- The floor on which a drone's two battery packs stand, side by side.
- Datum: centre of the floor, x across, y fore and aft.
- Each pack weighs 20 kg, measures 194 x 230 mm and is centred at x ±101. Allow for 2.5 g.
- Two cross members, 19 mm square, run below the floor at y ±90 and carry it.
- The frame's side plates stand at x ±203.
- A battery socket comes up from below at the middle of each pack. Its nose is 44 x 30 mm, and it has M3 threads 27 mm to either side along x. The pack's underside has a recess 8 mm wide and 3 mm deep over each of these, for the head of a button screw.
- The packs draw cooling air from below through channels 130 mm wide, between y 44 and 72 and likewise at the front.
- Dry bay, vibration near 200 Hz. Quantity: 20 a year.

Everything here lies in one plane, so the floor is a flat 1.52 mm sheet of 6061-T6, cut by laser. The cross members carry the weight. They lie under both ends of each pack, so the sheet only spans the 161 mm between them, and it is bonded to them.

The sheet measures 398 x 240 mm, which leaves 4 mm to each side plate. That lets it drop in without fitting.

Each socket nose gets an opening 0.6 mm larger than itself, so the screws in their 3.4 mm holes can still shift the socket slightly into line with the pack.

Four windows of 140 x 40 mm let the air through. They span the packs' channels with room all round, end about 2.5 mm short of the cross members, and leave a strip of nearly 23 mm beside each socket opening. Their 14 mm corners keep cracks from starting under vibration.

The model, in CadQuery:

```python
"""Pack floor."""

import math
import cadquery as cq

THIN = 1.52
WEB_X = 203
FLOOR_L = 240
PACK_X = 101
FLOOR_WINDOW = (140, 40)
FLOOR_WINDOW_PITCH = 116
SOCKET_NOSE = (44, 30, 18)
SOCKET_PITCH = 54
CLEARANCE = {3: 3.4, 4: 4.5, 5: 5.5, 6: 6.6}


def polar(radius, angle):
    return radius * math.cos(math.radians(angle)), radius * math.sin(math.radians(angle))


def pair(pitch, x=0, y=0, angle=0):
    """Two points a pitch apart, about (x, y)."""
    u, v = polar(pitch / 2, angle)
    return [(x - u, y - v), (x + u, y + v)]


SOCKET_SCREWS_AT = [at for x in (PACK_X, -PACK_X) for at in pair(SOCKET_PITCH, x)]

sockets = (
    cq.Workplane("XY")
    .pushPoints(pair(2 * PACK_X))
    .rect(SOCKET_NOSE[0] + 0.6, SOCKET_NOSE[1] + 0.6)
    .extrude(THIN)
    .edges("|Z")
    .fillet(2)
)

windows = (
    cq.Workplane("XY")
    .rarray(2 * PACK_X, FLOOR_WINDOW_PITCH, 2, 2)
    .rect(*FLOOR_WINDOW)
    .extrude(THIN)
    .edges("|Z")
    .fillet(14)
)

floor = (
    cq.Workplane("XY")
    .rect(2 * WEB_X - 8, FLOOR_L)
    .extrude(THIN)
    .edges("|Z")
    .fillet(6)
    .cut(sockets)
    .cut(windows)
    .pushPoints(SOCKET_SCREWS_AT)
    .circle(CLEARANCE[3] / 2)
    .cutThruAll()
)

result = floor
```
